The track drive of a robot needs an adjustable mount, so that a fitter can set the pinion's backlash.

Datum: the gearbox axis, on the carriage's upper face; x along the track, y away from the rack.

- Gearbox: flange 230 mm across, resting 20 mm above the datum. Spigot 130 mm, reaching down through your part and the carriage. Four M12 screws from above, on a 200 mm circle, on the x and y axes; they reach 17 mm below the flange.
- Carriage: four M16 threads at x ±122, y ±80.
- Adjustment: 4 mm either way in y. A jack screw pushes at x 0 on the side away from the rack, 115 mm from the axis.
- Pinion: middle of the teeth 150 mm below the datum. Peak force 14 kN along x and 5.1 kN along y.

300 a year, in an oily shop.

The plate is 300 x 230 mm and 20 mm thick, which puts the gearbox flange at its height and the edge where the jack screw pushes.

Four slots let it slide. Each is 17.5 mm wide and 25.5 mm long, so an M16 screw moves 4 mm either way. Once tight, the screws hold by friction: at 100 kN each and 0.1 on paint they resist 40 kN against the 14 kN drive force. The jack screw backs up the 5.1 kN that pushes the pinion off the rack.

Because the pinion hangs 150 mm below, its force also tips the plate: 14 x 0.15 / 0.244 = 8.6 kN, shared by two screws.

The 130 mm bore is milled, since it centres the gearbox; the rest of the outline is laser-cut from S235. The M12 threads go through the full 20 mm, so the screws end inside the plate and cannot touch the carriage as it slides.

The model, in CadQuery:

```python
"""Drive plate. z = 0 is its upper face, under the gearbox flange: 20 mm above the brief's datum."""

import cadquery as cq

CLEARANCE = {3: 3.4, 4: 4.5, 5: 5.5, 6: 6.6, 8: 9, 10: 11, 12: 13.5, 16: 17.5, 20: 22}
LEAD = 0.5  # lead-in chamfers

DRIVE_PLATE = (300, 230, 20)
DRIVE_SHIFT = 4
GEARBOX_SEAT = 130
GEARBOX_BOLTS = (200, 4, 12)  # pitch circle, count, size
DRIVE_BOLTS = (2 * 122, 2 * 80, 16)  # spacing in x and y, size

length, width, thickness = DRIVE_PLATE
bolt_circle, bolt_count, bolt_size = GEARBOX_BOLTS
spacing_x, spacing_y, drive_size = DRIVE_BOLTS
slot_width = CLEARANCE[drive_size]

plate = (
    cq.Workplane("XY")
    .rect(length, width)
    .extrude(-thickness)
    .edges("|Z")
    .fillet(12)
)

# machined bore with its lead-in
plate = (
    plate.faces(">Z")
    .workplane(origin=(0, 0, 0))
    .cskHole(GEARBOX_SEAT, GEARBOX_SEAT + 2 * LEAD, 90)
)

# gearbox bolts
plate = (
    plate.faces(">Z")
    .workplane(origin=(0, 0, 0))
    .polarArray(bolt_circle / 2, 0, 360, bolt_count)
    .hole(bolt_size)
)

# slots for the drive bolts
plate = (
    plate.faces(">Z")
    .workplane(origin=(0, 0, 0))
    .rarray(spacing_x, spacing_y, 2, 2)
    .slot2D(2 * DRIVE_SHIFT + slot_width, slot_width, 90)
    .cutThruAll()
)

result = plate
```
